This is the front wall of a small robot's chest. Datum: middle of the lower edge, x across, z up. Six 3 mm plates run back from its edges and form a hexagon with corners at (±65, 0), (±82, 27) and (±36, 126). Their tongues reach through to the front: 11.8 mm long at x = ±14 and ±50 below and ±14 on top, 25.8 mm long at 27 and 82 mm down each slope, 15.8 mm long at 19 mm up each flank. An ultrasonic ranger's two 16 mm cans look out at (±13, 21) and must not touch the wall. M3 screws at (±27, 21) hold the ranger and its guard. A light-coloured plate, 64 mm wide, backs the wall from z = 9 to 104, with a window 42 mm wide from z = 37 to 59; show our emblem's gear and jaw against it, with two feelers above. The shoulder motors push with up to 16 N along each slope. Indoors; 25 a year.

Black 3 mm acrylic, laser-cut, suits a flat wall whose work is mostly openings, and it makes the gear stand out against the light plate behind.

The outline is the hexagon itself, with notches 3 mm deep where the tongues come through. A push of 16 N on the end of one tongue, 3 x 3 mm, is under 2 MPa.

The cans get 17 mm holes, which leaves 0.5 mm all round. The screws get 3.2 mm.

The emblem is centred at z = 79, so the whole gear lies in front of the backing. The gear has eight teeth and reaches 14.4 mm from its centre. The jaw would fall out as a loose island, so a bar 2 mm wide crosses the opening and carries it. The feelers are slots 2.2 mm wide and end in 3.4 mm rounds. They start 16 mm from the centre, which leaves 1.6 mm of plate beyond the teeth.

CAD program (build123d, mm):

```python
"""Chest front, drawn flat: the brief's z is y here, and the outside faces +z."""

import math
from build123d import *

T = 3                                   # every plate
M3_HOLE = 3.2
TAB = 12
CHEST_H = 126
CHEST_TOP = 72
CHEST_BOTTOM = 130
CHEST_WAIST = 27
SLOPE = 25                              # of the shoulders, from upright
SLOPE_L = (CHEST_H - CHEST_WAIST) / math.cos(math.radians(SLOPE))
CHEST_W = CHEST_TOP + 2 * SLOPE_L * math.sin(math.radians(SLOPE))
FLANK = math.degrees(math.atan2((CHEST_W - CHEST_BOTTOM) / 2, CHEST_WAIST))
TOP_TABS, FLOOR_TABS = (-14, 14), (-50, -14, 14, 50)
SLOPE_TAB, SLOPE_TABS = 26, (27, SLOPE_L - 27)
FLANK_TAB, FLANK_TAB_AT = 16, 19
GEAR_Z, GEAR_ROOT, GEAR_TIP, GEAR_TOOTH, GEAR_JAW = 79, 11, 14.3, 4.5, 8.5
GEAR_BAR = (-4.8, -2.8)                 # the bar across the opening, from its centre
FEELER_FROM, FEELER_R, FEELER_BALL = 16, 23, 3.4
FEELER_W = 2.2
RANGER_Z = 21
RANGER_PITCH = 26
COVER_SCREWS = 54
RANGER_HOLE = 17


def sin(degrees):
    return math.sin(math.radians(degrees))


def cos(degrees):
    return math.cos(math.radians(degrees))


def both(x, y):
    return [(-x, y), (x, y)]


def chest_outline():
    """The hexagon, notched for the tabs of the six plates behind it."""
    with BuildSketch() as outline:
        half = [(CHEST_BOTTOM / 2, 0), (CHEST_W / 2, CHEST_WAIST), (CHEST_TOP / 2, CHEST_H)]
        Polygon(*half, *[(-x, z) for x, z in reversed(half)], align=None)
        with Locations(*[(x, 0) for x in FLOOR_TABS], *[(x, CHEST_H) for x in TOP_TABS]):
            Rectangle(TAB, 2 * T, mode=Mode.SUBTRACT)
        for side in (-1, 1):
            with Locations(*[(side * (CHEST_TOP / 2 + s * sin(SLOPE)), CHEST_H - s * cos(SLOPE)) for s in SLOPE_TABS]):
                Rectangle(2 * T, SLOPE_TAB, rotation=side * SLOPE, mode=Mode.SUBTRACT)
            with Locations((side * (CHEST_BOTTOM / 2 + FLANK_TAB_AT * sin(FLANK)), FLANK_TAB_AT * cos(FLANK))):
                Rectangle(2 * T, FLANK_TAB, rotation=-side * FLANK, mode=Mode.SUBTRACT)
    return outline.sketch


with BuildSketch() as gear:
    Circle(GEAR_ROOT)
    with PolarLocations(GEAR_TIP - GEAR_TOOTH / 2, 8):
        RectangleRounded(GEAR_TOOTH + 0.2, GEAR_TOOTH, 0.8)
    with Locations((0, GEAR_BAR[1])):
        Rectangle(2 * GEAR_TIP, -2 * GEAR_BAR[1] - 1, align=(Align.CENTER, Align.MIN))
        Rectangle(2 * GEAR_TIP, GEAR_BAR[1] - GEAR_BAR[0], align=(Align.CENTER, Align.MAX), mode=Mode.SUBTRACT)
    with BuildLine():
        jaw = both(math.sqrt(GEAR_JAW ** 2 - GEAR_BAR[1] ** 2), GEAR_BAR[1])
        ThreePointArc(jaw[0], (0, -GEAR_JAW), jaw[1])
        Line(*jaw)
    make_face(mode=Mode.SUBTRACT)
    with PolarLocations(FEELER_R, 2, 45, 180):
        Circle(FEELER_BALL / 2)
        Rectangle(FEELER_R - FEELER_FROM, FEELER_W, align=(Align.MAX, Align.CENTER))
with BuildPart() as front:
    with BuildSketch():
        add(chest_outline())
        with Locations((0, GEAR_Z)):
            add(gear.sketch, mode=Mode.SUBTRACT)
        with Locations(*both(RANGER_PITCH / 2, RANGER_Z)):
            Circle(RANGER_HOLE / 2, mode=Mode.SUBTRACT)
        with Locations(*both(COVER_SCREWS / 2, RANGER_Z)):
            Circle(M3_HOLE / 2, mode=Mode.SUBTRACT)
    extrude(amount=T)

result = front.part
```
